Each of a servo motor's 18 stator slots needs insulation between the copper and the iron. Design that piece; 54,000 are needed a year.

- The stack is 59.85 mm long. A slot runs from 21.3 mm radius, where it is 3.75 wide, to a round floor at 30 mm, with a floor radius of 2.86. Its mouth is 2 mm wide.
- The coils are 0.63 mm enamelled wire on a 300 V bus. They are drawn in through the mouth after this piece is in place.
- The end turns begin to bend away 2.5 mm beyond the stack.
- A channel-shaped wedge then closes the mouth from inside, with legs that reach to 23.8 mm radius.
- Resin later fills the slot under vacuum.
- The winding may reach 155 °C.

Copper room is what the slot is for, so the insulation has to be thin. I use 0.25 mm polyester film, faced with aramid paper for the 155 °C, cut on a steel-rule die and bent hot into a U that follows the slot with 0.02 mm of play.

The likely place for a fault is the sharp edge at each end of the stack. The liner is 63.85 mm long, so it stands out 2 mm at both ends and still stops short of the bend in the end turns.

Its legs run up to 21.45 mm radius, almost to the tooth tips, and leave the top open for the wires. The wedge's legs then lap 2.35 mm inside them, so no straight gap leads from copper to iron. The resin fixes it, and it needs no folds at its ends.

CAD program (OpenSCAD, mm):

```openscad
// Slot liner.

$fn = 96;

SHEET = 0.35;
SHEETS = 171;
STACK_L = SHEET * SHEETS;
SLOTS = 18;
TOOTH_W = 3.7;
SLOT_TOP = 21.3;
SLOT_FLOOR = 30;
SLOT_PITCH = 360 / SLOTS;
FILM_T = 0.25;     // the film's thickness
FILM_PLAY = 0.02;  // its play against the slot's walls
CUFF = 2;
LINER_TOP = SLOT_TOP + 0.15;
LINER_L = STACK_L + 2 * CUFF;

function polar(r, degrees) = [r * cos(degrees), r * sin(degrees)];

// Half the width of a slot at x from the axis; the teeth are parallel.
function slot_half_width(x, inset = 0) =
    x * tan(SLOT_PITCH / 2) - (TOOTH_W / 2 + inset) / cos(SLOT_PITCH / 2);

SLOT_CENTRE = (SLOT_FLOOR + TOOTH_W / 2) / (1 + sin(SLOT_PITCH / 2));
SLOT_R = SLOT_FLOOR - SLOT_CENTRE;

// A slot's outline from top to its round floor, drawn in by inset.
module slot(top, inset = 0) {
    end = 90 + SLOT_PITCH / 2;
    steps = 2 * ceil($fn * end / 360);
    half_width = slot_half_width(top, inset);
    polygon(concat(
        [for (i = [0 : steps])
            [SLOT_CENTRE, 0] + polar(SLOT_R - inset, end * (2 * i / steps - 1))],
        [[top, half_width], [top, -half_width]]
    ));
}

module liner() {
    linear_extrude(height = LINER_L)
        difference() {
            slot(LINER_TOP, FILM_PLAY);
            slot(SLOT_TOP, FILM_PLAY + FILM_T);
        }
}

liner();
```
